A toy quadcopter holds its height with a barometer chip on its circuit board. Gusts from the propellers enter the housing through openings in the lid and would disturb the reading. A part between chip and lid has to calm that air without sealing the chip off.

- Board surface to lid: 3.3 mm.
- Chip: 2.0 x 2.5 mm, 0.95 mm high.
- The lid above it is solid over a strip 9.5 mm wide; the chip's middle is 4.7 mm from one edge of that strip.
- The part is fixed to the lid before the lid goes on, and must not press hard on the chip.
- Quantity: 100,000 a year.

Still air that can slowly equalise means open-cell foam, cut from sheet on a steel-rule die.

Between chip and lid there is 3.3 - 0.95 = 2.35 mm. A 3 mm pad is squeezed there by about a fifth. That keeps it in touch with the chip through the tolerances of lid and board, at a light pressure.

The pad is 6 mm square, so it overlaps the chip by at least 1.7 mm on every side and still lies wholly on the solid strip of the lid, where it is glued. The corners have a 1 mm radius.

The model, in OpenSCAD:

```openscad
// Barometer pad.

$fn = 96;

// drawn free; the barometer squeezes it by a fifth
pad_w = 6;
pad_t = 3;
pad_corner = 1;

module rounded_square(size, r) {
    offset(r = r)
        square(size - 2 * r, center = true);
}

linear_extrude(height = pad_t)
    rounded_square(pad_w, pad_corner);
```
